We need a holder for an M20 x 1.5 shock absorber on the side of a slide's fixed body. Take as datum the point where the slot's centreline in that side meets the mounting face, on the slot's floor.

The slot runs up the body's whole height of 31.5 mm and is 18 mm wide and 1.5 mm deep, with milled and anodised flanks. On its centreline are two M5 threads, 7.25 and 24.75 mm up and 9.1 mm deep from the slot's floor, for M5 x 30 screws with 8.5 x 5 mm heads. The absorber points along the travel, 45.5 mm up and 17.5 mm out from the floor.

Stops push it forward with up to 1.6 kN. From 32 mm up, a moving table passes 0.5 mm out from the slot's floor. A block on that table comes within 12.25 mm of the slot's centreline, from behind. The top may not rise above 60 mm. Yearly need: 1,200.

The absorber sits 29.5 mm above the middle of the screws, so a stop twists the bracket as well as tipping it. The slot's flanks take the twist. The foot is 17.8 mm wide: 0.2 mm of play covers two milled widths and two anodic coats, and the fitter pushes its arm forward until the foot bears on both flanks before tightening.

Against tipping, 1.6 kN × 17.5 mm over the 8.7 mm from screw line to foot edge asks 3.2 kN, or 1.6 kN from each screw.

It is milled from 6061-T6 flat bar, tapped, tumbled and anodised, 59 high and 32.5 deep. Above 31 mm the underside steps back 1.5 mm, which leaves 1.0 mm to the moving table. The M20 thread takes 15.3 of the 17.8 mm, between the countersunk mouths, with 3.5 mm of metal above it there. The screw heads lie 10 mm deep, so that 30 mm screws reach 7.5 mm into the body.

The model, in CadQuery:

```python
"""Bracket. Origin: the middle of the foot's edge that lies flush with the mounting face. X points forward along the travel, Y up, Z out from the slot's floor."""

import cadquery as cq

CLEARANCE = {4: 4.5, 5: 5.5, 6: 6.6}  # ISO 273 medium
BORE_Y = 16
SIDE_THREAD, SIDE_SCREW_PITCH, SIDE_SINK_D = 5, 17.5, 10.5
BRACKET_GRIP = 22.5
STOP_Y = 45.5  # line on which block and adjuster meet
BRACKET_L = 59
BRACKET_H = 32.5
BRACKET_ROUND = 1
BRACKET_SINK_MOUTH = 11.5
SLOT_W, SLOT_DEPTH = 18, 1.5
SLOT_PLAY = 0.2  # comes off the bracket: room for two milled widths and both anodic coats
BRACKET_T = SLOT_W - SLOT_PLAY
FOOT_L, FOOT_CHAMFER = 31, 0.2  # beyond the foot the bracket clears the table
ADJUSTER_THREAD, ADJUSTER_Z, ADJUSTER_MOUTH = 20, 17.5, 22.5  # M20 x 1.5 for a shock absorber or a urethane-tipped bolt
SIDES = (">X", "<X")

block = cq.Workplane("XY").box(BRACKET_T, BRACKET_L, BRACKET_H, centered=(True, False, False))
foot = block.edges("|Y and <Z").chamfer(FOOT_CHAMFER)
relief = (
    cq.Workplane("XY", origin=(0, FOOT_L, 0))
    .box(SLOT_W, BRACKET_L, SLOT_DEPTH, centered=(True, False, False))
)

bracket = (
    block.edges("|Z or (|Y and >Z)").fillet(BRACKET_ROUND)
    .intersect(foot)
    .cut(relief)
)

bracket = (
    bracket.faces(">Z").workplane(origin=(0, BORE_Y, BRACKET_H))
    .rarray(1, SIDE_SCREW_PITCH, 1, 2)
    .cskHole(SIDE_SINK_D, BRACKET_SINK_MOUTH, 90, depth=BRACKET_H - BRACKET_GRIP)
    .faces(">Z").workplane(origin=(0, BORE_Y, BRACKET_H))
    .rarray(1, SIDE_SCREW_PITCH, 1, 2)
    .hole(CLEARANCE[SIDE_THREAD])
)

for side in SIDES:
    bracket = (
        bracket.faces(side).workplane(origin=(0, STOP_Y, ADJUSTER_Z))
        .cskHole(ADJUSTER_THREAD, ADJUSTER_MOUTH, 90)
    )

result = bracket
```
